In a ball feeder, one tennis ball at a time sits in a pocket over a drop hole. This flap keeps the rest of the heap off it.

1. Datum: the flap's hinge pin, 5 mm thick; x outward from the feeder's centre, z up. The flap rests sloping down 5° toward the centre.
2. The pocket is 73 mm wide, with its middle at x = -61 and 15 mm to one side. A seated ball's top is at z = -9.
3. A ball caught half in must be able to lift the flap by 30°.
4. The hinge post is 28 mm wide at the pin. Its top has two slopes, each 7 mm from the pin: the flap lies on the front one at rest, and its tail stops on the rear one at 30°.
5. An 8 mm spring pushes up at x = 11, with 17 N at rest and 27 N when lifted.
6. Balls above weigh on it with about 3 N. Their felt must not be shaved.
7. 2,000 a year, in dust.

Balls rub on this flap all day, so I want a thin, hard, smooth part that doesn't rust: 1.5 mm stainless 304, laser-cut and bent, then tumbled to take off the edges.

It is a channel. The flat top lies 7 mm above the pin and reaches 71 mm toward the centre, past the middle of the pocket and clear of a seated ball. Two cheeks, 28.6 mm apart, straddle the post and carry the 5.2 mm pin holes. They also stiffen the top, which a flat strip would not be.

The tip narrows and has 5 mm corners, so balls slide off it. Behind the pin a tail runs over the spring and narrows to 12 mm at its end. Lifted, it sees 27 N x 8 mm / 9.6 mm³ = 23 MPa where the cheeks end. At rest the spring holds down the flap above the pocket with about 17 N x 11 / 61 = 3 N, which a wedged ball can overcome.

CAD program (build123d, mm):

```python
"""Guard. Keeps the other balls off the pocket over the drop hole, and lifts against its spring over a ball that is half in. The pin is the origin. The flap is drawn level; in place it rests sloping down 5 degrees toward -x."""

import math
from build123d import *

GUARD_PIN = (5, 32)
GUARD_T, GUARD_L, GUARD_DROP, TOWER_W = 1.5, 71, 7, 28  # GUARD_DROP: from its underside to the pin
GUARD_SPRING_X = 11


def outline(points, radius=0):
    """A face in the XY plane; a point's third number is its own corner radius."""
    area = sum(a[0] * b[1] - b[0] * a[1] for a, b in zip(points, [*points[1:], points[0]]))
    face = Face(Wire.make_polygon([p[:2] for p in (points if area > 0 else points[::-1])]))
    for x, y, *own in points:
        if r := own[0] if own else radius:
            face = face.fillet_2d(r, [face.vertices().sort_by_distance((x, y, 0))[0]])
    return face


def mirrored(points):
    """A symmetric outline from its +x half."""
    return [*points, *((-x, *rest) for x, *rest in reversed(points))]


def bend_of(edge, angle, t, radius=None):
    """The axis of a bend up (or down) along the x axis of the plane edge, whose y points off the sheet, and the flange's plane."""
    r = radius or t
    axis = Axis(edge.from_local_coords((0, 0, t + r if angle > 0 else -r)), edge.x_dir * math.copysign(1, angle))
    origin = axis.position + (edge.origin - axis.position).rotate(Axis((0, 0, 0), axis.direction), abs(angle))
    return axis, Plane(origin, edge.x_dir, edge.z_dir.rotate(Axis((0, 0, 0), axis.direction), abs(angle)))


def bend(edge, width, angle, t, radius=None):
    """Bends the sheet, and gives the flange's plane."""
    axis, plane = bend_of(edge, angle, t, radius)
    revolve(Face(Wire.make_polygon([edge.from_local_coords((x * width / 2, 0, z)) for x, z in ((-1, 0), (1, 0), (1, t), (-1, t))])), axis, abs(angle))
    return plane


def edge_of(plane, at, way):
    """The plane for a bend at a point of a sheet's plane, where the sheet ends in the direction way (degrees)."""
    return Plane(plane.location * Pos(*at) * Rot(0, 0, way - 90))


def pierce(d, *places, depth=8):
    """Round holes through a thin wall, at planes or locations."""
    with Locations(*places):
        Cylinder(d / 2, depth, mode=Mode.SUBTRACT)


REAR = Rot(-90, 0, 0)

t, top = GUARD_T, Plane.XY.offset(GUARD_DROP)
half, front, rear, root, tail = TOWER_W / 2 + 0.3 - t, 8 - GUARD_L, 7, GUARD_DROP - t, GUARD_SPRING_X + 7
side = outline([(front, root), (front, 0, 2), (-16, 0, 4), (-8, -7, 4), (rear, -7, 6), (rear, root)])
with BuildPart() as guard:
    extrude(top * outline([(x, y, *r) for y, x, *r in mirrored([(half - 5, -GUARD_L, 5), (half, front), (half, rear), (6, tail, 4)])]), t)
    for s in (-1, 1):
        bend(edge_of(top, ((front + rear) / 2, s * half), 90 * s), rear - front, -90, t)
        extrude(Plane.XZ.offset(s * (half + 1.5 * t)) * side, t / 2, both=True)
    pierce(GUARD_PIN[0] + 0.2, REAR, depth=2 * TOWER_W)

result = guard.part
```
